- Last gear of a toy robot's foot drive; it turns the wheel axle.
- Datum: x along the axle from the gearbox's middle, mm.
- Driving pinion: nylon, module 0.5, 10 teeth, 20° pressure angle, profile shift +0.3, centre distance 9, teeth from x 4.1 to 6.6. Reduction 2.6:1.
- Axle: 2 mm steel, with a knurl that bites into whatever is pressed on it. A collar 2.8 across ends at x 1.1 and must set the gear's place.
- A neighbouring gear wheel turns with its face at x 6.6.
- Gearbox case: its wall ends at x 3.8. From there back past the collar the axle lies in a hole about 4.5 across.
- Torque: 26 mN m rated, 50 mN m with the motor jammed.
- Light grease, indoors.
- Yearly need: 400,000.

The ratio and the pinion settle 26 teeth, and a shift of -0.3 matches the pinion's +0.3 at the standard centre distance of 9. I choose acetal because it runs well against nylon; at this volume it is moulded to size, with no cut teeth.

The toothed rim is 2.2 wide, from x 4.1 to 6.3. That stays within the pinion's teeth and 0.3 clear of the next wheel and of the case's wall. A jammed motor puts 50 / 6.5 = 7.7 N on the teeth. With a form factor of about 0.3 that is 7.7 / (2.2 × 0.5 × 0.3) = 23 MPa, well below acetal's yield.

A 4 mm hub, 3 long, reaches back to the collar, so pressing the gear home sets its position. It turns 0.2 clear all round in the case's hole. It also lengthens the grip on the knurl. The bore is 1.97, a light press on the 2 mm axle, with a lead-in at its mouth.

The model, in build123d:

```python
"""Axle gear. z runs along the axle as the brief's x does; z = 0 is the rim's inner face, at x 4.1."""

import math
from build123d import *

DRAFT = 0.7
PRESS = 0.03
MODULE = 0.5
AXLE_GEAR_Z = 26
SHIFT = 0.3
BACKLASH = 0.1
AXLE_GEAR_T = 2.2
SHAFT_R = 1
AXLE_HUB = 3


def slope(degrees):
    return math.tan(math.radians(degrees))


def polar(radius, degrees, centre=(0, 0)):
    return centre[0] + radius * math.cos(math.radians(degrees)), centre[1] + radius * math.sin(math.radians(degrees))


def point(axes, *values):
    return Vector(*(values[axes.index(a)] for a in "xyz"))


def outline(axes, station, corners, grow=0):
    """A closed wire through corners (u, v, radius), grown all round."""
    flat = [Vector(*c[:2]) for c in corners]
    way = math.copysign(1, sum(a.cross(b).Z for a, b in zip(flat, flat[1:] + flat[:1])))
    turns = []
    for k, corner in enumerate(corners):
        into, out = (flat[k] - flat[k - 1]).normalized(), (flat[(k + 1) % len(flat)] - flat[k]).normalized()
        bend = math.atan2(into.cross(out).Z, into.dot(out))
        mitre = Vector(into.Y + out.Y, -into.X - out.X).normalized() / math.cos(bend / 2)
        tip, radius = flat[k] + mitre * grow * way, (*corner, 0)[2]
        radius = radius and max(radius + grow * way * math.copysign(1, bend), 0.2)
        run = radius * math.tan(abs(bend) / 2)
        middle = tip - mitre * math.copysign(radius * (1 - math.cos(bend / 2)), bend)
        turns.append([point(axes, station, p.X, p.Y) for p in (tip - into * run, middle, tip + out * run)])
    edges = []
    for turn, following in zip(turns, turns[1:] + turns[:1]):
        if (turn[0] - turn[2]).length > 1e-6:
            edges.append(Edge.make_three_point_arc(*turn))
        edges.append(Edge.make_line(turn[2], following[0]))
    return Wire(edges)


def turned(axes, centre, profile):
    """A profile of (radius, station, corner radius) revolved about an axis through centre."""
    rim = outline(axes[2] + axes[1] + axes[0], centre[1], [(centre[0] + c[0], *c[1:]) for c in profile])
    return Solid.revolve(Face(rim), 360, Axis(point(axes, 0, *centre), point(axes, 1, 0, 0)))


def pin(axes, centre, radius, start, end, draft=DRAFT):
    """A round pin of that radius at start; it widens by the draft toward end."""
    return turned(axes, centre, [(0, start), (radius, start), (radius + abs(end - start) * slope(draft), end), (0, end)])


def pin_hole(axes, centre, radius, mouth, floor, lead=0.4):
    """A hole for a pin, with a lead-in at its mouth."""
    way = math.copysign(lead, floor - mouth)
    return turned(axes, centre, [(0, mouth - way), (radius + 2 * lead, mouth - way), (radius, mouth + way), (radius, floor), (0, floor)])


def toothed(teeth, shift):
    """The face of a 20 degree involute gear, with a tooth on +x."""
    pitch, pressure = MODULE * teeth / 2, math.radians(20)
    base, root, tip = pitch * math.cos(pressure), pitch + MODULE * (shift - 1.25), pitch + MODULE * (shift + 1)
    involute = lambda a: math.tan(a) - a
    thick = (MODULE * (math.pi / 2 + 2 * shift * math.tan(pressure)) - BACKLASH / 2) / (2 * pitch)
    half = lambda r: math.degrees(thick + involute(pressure) - involute(math.acos(min(base / r, 1))))
    radii, edges = (root, (root + tip) / 2, tip), []
    for k in range(teeth):
        middle = 360 * k / teeth
        edges += [Edge.make_three_point_arc(*(polar(r, middle - half(r)) for r in radii)),
                  Edge.make_line(polar(tip, middle - half(tip)), polar(tip, middle + half(tip))),
                  Edge.make_three_point_arc(*(polar(r, middle + half(r)) for r in radii[::-1])),
                  Edge.make_line(polar(root, middle + half(root)), polar(root, middle + 360 / teeth - half(root)))]
    return Face(Wire(edges))


with BuildPart() as gear:
    extrude(toothed(AXLE_GEAR_Z, -SHIFT), AXLE_GEAR_T, (0, 0, 1))
    add(pin("zxy", (0, 0), 2, -AXLE_HUB, 0.5))
    add(pin_hole("zxy", (0, 0), SHAFT_R - PRESS / 2, -AXLE_HUB, AXLE_GEAR_T + 1, 0.2), mode=Mode.SUBTRACT)  # pressed on the knurl

result = gear.part
```
